Four uprights stiffen the corners of a drive box between its middle deck and its top plate, 119 mm apart. Each ties the deck to a side plate, and takes no more than 50 N when the box is lifted.

Datum: the deck's top, on the side plate's inner face, at the line of the side screws. M4 countersunk screws come through the side plate at 9, 59 and 109 mm up and reach 6.1 mm past its inner face. One M4 screw comes up through the deck, 14.5 mm in from the side plate on the same line, and reaches 10 mm up. A drive and, at one corner, the edge of a connector panel pass close by: stay within 19.5 mm of the side plate, and within 8 mm either side of the screw line. Dry air, room temperature; 240 a year.

At 240 a year this should be little more than a length of stock. Flat bar of 6061-T6, 19.05 × 12.7 mm, fits the 19.5 × 16 mm room with its faces as drawn. It is sawn, milled to 119 mm so that it fills the height between deck and top plate, and tapped.

The holes decide the section. The lowest side hole lies 9 mm up, while the foot's thread runs 12 mm up, so the two would meet if the foot hole stood in the bar's middle. At 14.5 mm from the side plate, its thread begins at 12.5 mm. The side holes are threaded 7.5 mm deep, and their drill points end at about 10.6 mm, which leaves nearly 2 mm between them. Outside the foot's thread, 2.5 mm of wall remains. The bar is symmetrical about its screw line, so the same bar, turned half round for the other side plate, serves all four corners.

The part in build123d (millimetres):

```python
"""Corner bar."""

import math
from build123d import *

PITCH = {3: 0.5, 4: 0.7, 5: 0.8, 6: 1.0, 8: 1.25}
TAP_DRILL = {3: 2.5, 4: 3.3, 5: 4.2, 6: 5.0, 8: 6.8}
TAP_RUN_OUT = 3  # pitches drilled past a blind thread
DRILL_POINT = 118
BOX_H = 250
TOP_T = 12
TOP_Z = BOX_H - TOP_T
SHELF_T, SHELF_MID = 10, 114  # the shelf is the middle deck; heights count from the underside of the box
SHELF_TOP = SHELF_MID + SHELF_T / 2
BAR_SCREW_Z = (128, 178, 228)
BAR_W, BAR_T, BAR_L = 19.05, 12.7, TOP_Z - SHELF_TOP
BAR_FOOT_X, BAR_SIDE_TAP, FOOT_TAP = 14.5, 7.5, 12
DOWN = (0, 0, -1)


def facing(point, way):
    """A place at the point whose z axis looks along the way."""
    return Location(Plane(origin=point, z_dir=way))


def contour(corners, foot=0):
    """The (radius, z) points of a turned outline. A corner is (diameter, z) or (diameter, z, chamfer)."""
    plain = [(c[0] / 2, c[1] - foot) for c in corners]
    points = []
    for k, (corner, here) in enumerate(zip(corners, plain)):
        if len(corner) == 2:
            points.append(here)
            continue
        for other in (plain[k - 1], plain[(k + 1) % len(plain)]):
            share = corner[2] / math.dist(here, other)
            points.append(tuple(a + (b - a) * share for a, b in zip(here, other)))
    return points


def half_section(corners, foot=0):
    """The sketch that a turned piece is revolved from."""
    return Plane.XZ * Face(Wire.make_polygon(contour(corners, foot)))


def point_length(d):
    return d / 2 / math.tan(math.radians(DRILL_POINT / 2))


def drilled_depth(size, depth):
    return depth + TAP_RUN_OUT * PITCH[size]


class BlindHole(BasePartObject):
    """A tapped or reamed hole of diameter d, over a deeper core hole that ends in the drill's point, or flat."""

    def __init__(self, d, depth, core, core_depth, flat=False):
        corners = [(0, 0), (d, 0), (d, -depth), (core, -depth), (core, -core_depth), (0, -core_depth - (0 if flat else point_length(core)))]
        super().__init__(Solid.revolve(half_section(list(dict.fromkeys(corners))), 360, Axis.Z), mode=Mode.SUBTRACT)


class TappedHole(BlindHole):
    def __init__(self, size, depth):
        super().__init__(size, depth, TAP_DRILL[size], drilled_depth(size, depth))


BAR_HOLES = [((0, 0, z - SHELF_TOP), (-1, 0, 0), 4, BAR_SIDE_TAP) for z in BAR_SCREW_Z] + [((BAR_FOOT_X, 0, 0), DOWN, 4, FOOT_TAP)]

with BuildPart() as bar:
    Box(BAR_W, BAR_T, BAR_L, align=(Align.MIN, Align.CENTER, Align.MIN))
    for mouth, way, size, depth in BAR_HOLES:
        with Locations(facing(mouth, way)):
            TappedHole(size, depth)

result = bar.part
```
